A round cap covers the screws on each side of a robot's knee, and on one side also the cables that enter the joint. Datum: the knee axis and the outer face of the shin plate; angles are from the direction of the ankle.

- Six M8 cap screws stand on a 72 mm circle, at 30 degrees and every 60 from there, with heads 13 mm across and 8 mm high.
- The plate has M4 threads on a 74 mm circle at 60, 180 and 300 degrees.
- An 8 mm and a 4 mm cable come from the ankle side, 26 mm above the plate, and turn in to the axis. They are already in place when the cap goes on.
- The shin cover has a round cut-out of 109 mm, open on the side away from the ankle: it goes round about half of the cap, and the other half stands bare. The cover's face is 49 mm above the plate. The cap may stand up to 60 mm high.
- Boots and tools knock it; mud and rain.
- 40 a year, for both sides.

Cables that are already in place rule out a closed hole. The wall therefore has a notch 22 mm wide and 37 mm high, open at the foot, so the cap drops over them.

At 40 a year I sinter it in PA12 powder, which needs no mould and forms posts, notch and grooves in one go, and paint it. The outside is 108 mm, 0.5 mm clear of the cover where that goes round it; the bare half takes knocks on its wall. The top stands 50 mm above the plate, just past the cover's face. Inside, a 100 mm bore clears the M8 heads and leaves a 4 mm wall, or 2.8 mm under the five shallow grooves round it. The roof is at least 3 mm thick.

Three 12 mm posts stand between the screw heads and carry knocks on the roof straight to the plate. Their wells sink the M4 heads down to a 3 mm floor, so short screws reach the plate.

CAD program (build123d, mm):

```python
"""Knee barrel. z = 0 lies on the shin plate; y points along the shin to the ankle. Angles here count from x, so they are 90 degrees more than the brief's."""

import math
from build123d import *

def polar(radius, angle):
    return radius * math.cos(math.radians(angle)), radius * math.sin(math.radians(angle))


def circle_of(pcd, count, start=0):
    return [polar(pcd / 2, start + 360 * k / count) for k in range(count)]


CLEAR = {2: 2.4, 2.5: 2.9, 3: 3.4, 4: 4.5, 5: 5.5, 6: 6.6, 8: 9, 10: 11}
POST_D, WELL_D, POST_FLOOR = 14, 8.5, 3  # a screw post, the well in it, and what is left under the head
LEG_X, LEG_T = 107, 12  # inner faces and thickness of the shin and hip plates
LEG_OUT = LEG_X + LEG_T
SHIN_X = 168
KNEE_R, BARREL_RIBS, BARREL_SCREW_PCD, BARREL_PORT = 54, (10, 16, 22, 28, 34), 74, (22, 26)  # the port is a notch, open to the rim: width, and the height of the harness in it
UP = (Align.CENTER, Align.CENTER, Align.MIN)
CUT = Mode.SUBTRACT


def on_top(spots, z):
    return [Pos(x, y, z) for x, y in spots]


def tangents(circles):
    """The straight runs of a band led anticlockwise round (x, y, r); a negative r is a hollow, 0 a corner."""
    runs = []
    for (x0, y0, r0), (x1, y1, r1) in zip(circles, circles[1:] + circles[:1]):
        out = math.degrees(math.atan2(y1 - y0, x1 - x0) - math.acos((r0 - r1) / math.hypot(x1 - x0, y1 - y0)))
        runs.append((Vector(x0, y0) + Vector(polar(r0, out)), Vector(x1, y1) + Vector(polar(r1, out))))
    return runs


def wrapped(circles, plane=Plane.XY, inset=0):
    """The outline of that band, as a sketch."""
    circles = [(x, y, r - inset) for x, y, r in circles]
    runs = tangents(circles)
    with BuildSketch(plane) as sketch:
        with BuildLine():
            for (a, b), (c, _), (_, _, r) in zip(runs, runs[1:] + runs[:1], circles[1:] + circles[:1]):
                Line(a, b)
                if r:
                    TangentArc(b, c, tangent=b - a)
        make_face()
    return sketch.sketch


def outline(corners, plane=Plane.XY, radius=0):
    """A polygon as a sketch; a third number rounds that corner."""
    with BuildSketch(plane) as sketch:
        points = [c[:2] for c in corners]
        area = sum(a[0] * b[1] - b[0] * a[1] for a, b in zip(points, points[1:] + points[:1]))
        Polygon(*(points if area > 0 else points[::-1]), align=None)
        for corner in corners:
            if r := corner[2] if len(corner) > 2 else radius:
                fillet(sketch.vertices().sort_by_distance(corner[:2])[0], r)
    return sketch.sketch


def slot(a, b, width, plane=Plane.XY):
    return wrapped([(*a, width / 2), (*b, width / 2)], plane)


def half_section(corners):
    """The half section of a turned piece from (diameter, z); a third number chamfers that corner."""
    points = [Vector(d / 2, z) for d, z, *_ in corners]
    cut = []
    for k, (p, corner) in enumerate(zip(points, corners)):
        beside = points[k - 1], points[(k + 1) % len(points)]
        cut += [p + (q - p).normalized() * corner[2] for q in beside] if len(corner) > 2 else [p]
    return outline([(p.X, p.Y) for p in cut], Plane.XZ)


def posts(seats, skin, d=POST_D):
    """Posts that stand on the frame at seats and run out into the shell whose solid is skin."""
    with BuildPart() as part:
        with Locations(*seats):
            Cylinder(d / 2, 200, align=UP)
        add(skin, mode=Mode.INTERSECT)
    return part.part


def wells(seats, m, d=WELL_D):
    with Locations(*seats):
        Cylinder(CLEAR[m] / 2, POST_FLOOR, align=UP, mode=CUT)
    with Locations(*[seat * Pos(0, 0, POST_FLOOR) for seat in seats]):
        Cylinder(d / 2, 200, align=UP, mode=CUT)


BARREL_SEATS = on_top(circle_of(BARREL_SCREW_PCD, 3, 270), 0)

d, height = 2 * KNEE_R, SHIN_X - LEG_OUT
ribs = [corner for z in BARREL_RIBS for corner in ((d, z), (d - 2.4, z + 0.6), (d - 2.4, z + 1.8), (d, z + 2.4))]
face = [(d, height - 7), (d - 14, height), (d - 22, height), (d - 26, height - 3), (56, height - 3), (52, height + 1), (40, height + 1), (36, height - 2), (0, height - 2)]
with BuildPart() as barrel:
    revolve(half_section([(0, 0), (d, 0), *ribs, *face]), Axis.Z)
    skin = barrel.part
    revolve(half_section([(0, 0), (d - 8, 0), (d - 8, height - 6, 4), (0, height - 6)]), Axis.Z, mode=CUT)
    add(posts(BARREL_SEATS, skin, 12))
    wells(BARREL_SEATS, 4)
    extrude(slot((0, 0), (0, BARREL_PORT[1]), BARREL_PORT[0], Plane.XZ.offset(-KNEE_R)), 8, mode=CUT)  # it drops over the harness, which comes in under the shin cover

result = barrel.part
```
